Design the cutting blade for a robotic mower that travels at 30 m/min. It spins at 3,000 rpm, clockwise from above, on a motor giving 0.48 N m, 1 N m at peak.

It lies flat against the underside of a 48 mm hub, centred on a 19.9 mm spigot that stands 1.8 mm proud, and is held by four M5 screws on a 36 mm circle. The strip cut must be at least 220 mm wide. The nearest ribs of the fixed guard are 135 mm from the axis.

Expect twigs, sand and the odd stone; allow 50 N up or down at a tip. It stays wet for days, and the owner changes it when it is dull. 3,000 a year for new machines.

I choose a four-pointed star of 250 mm, which leaves 10 mm to the guard's ribs. The mower moves 10 mm per turn, so each point cuts only 2.5 mm and the motor's load stays even.

The blank is laser-cut from 2 mm stainless 420. This grade hardens, here to 48 HRC, and still resists rust. Each arm narrows from 52 mm at the root to 26 mm at the tip, so the metal is where the bending is: 50 N at a tip, 98 mm out, gives about 140 MPa at the root. Corners between arms have a 12 mm radius. At speed an arm pulls with about 400 N, only 4 MPa there.

The outer 65 mm or so of each leading edge is ground at 25 degrees on the upper side, which puts the edge at the bottom face. The middle has a 20 mm hole for the spigot and four of 5.5 mm for the screws.

CAD program (CadQuery, mm):

```python
"""Blade."""

import math
import cadquery as cq

BLADE_R, BLADE_T, BLADE_ROOT, BLADE_TIP, BLADE_BEVEL, BLADE_CIRCLE = 125, 2, 26, 13, 25, 18


def tan(angle):
    return math.tan(math.radians(angle))


def polar(radius, angle):
    return radius * math.cos(math.radians(angle)), radius * math.sin(math.radians(angle))


BLADE_CORNER = math.sqrt(BLADE_R**2 - BLADE_TIP**2)


def turned_by(point, angle):
    return polar(math.hypot(*point), math.degrees(math.atan2(point[1], point[0])) + angle)


BLADE_PLAN = [turned_by(corner, 90 * k) for k in range(4) for corner in ((BLADE_CORNER, -BLADE_TIP), (BLADE_CORNER, BLADE_TIP), (BLADE_ROOT, BLADE_ROOT))]
BLADE_EDGE = [(BLADE_CORNER + k * (BLADE_ROOT - BLADE_CORNER), -BLADE_TIP - k * (BLADE_ROOT - BLADE_TIP)) for k in (0.65, -0.1)]  # the ground part of a leading edge; the blade turns clockwise from above

start, end = (cq.Vector(*p) for p in BLADE_EDGE)
way = (end - start).normalized()
across = cq.Plane(origin=start - way * 0.5, xDir=cq.Vector(-way.y, way.x, 0), normal=way)
bevel = (
    cq.Workplane(across)
    .polyline([(-1, 0), (0, 0), (3 / tan(BLADE_BEVEL), 3), (-1, 3)])
    .close()
    .extrude((end - start).Length + 1)
)

blade = (
    cq.Workplane("XY")
    .polyline(BLADE_PLAN)
    .close()
    .extrude(BLADE_T)
    .edges("|Z")
    .edges(cq.selectors.BoxSelector((-30, -30, -1), (30, 30, BLADE_T + 1)))
    .fillet(12)
    .faces(">Z")
    .workplane(origin=(0, 0, 0))
    .hole(20)
    .polarArray(BLADE_CIRCLE, 0, 360, 4)
    .hole(5.5)
)
for k in range(4):
    blade = blade.cut(bevel.rotate((0, 0, 0), (0, 0, 1), 90 * k))

result = blade
```
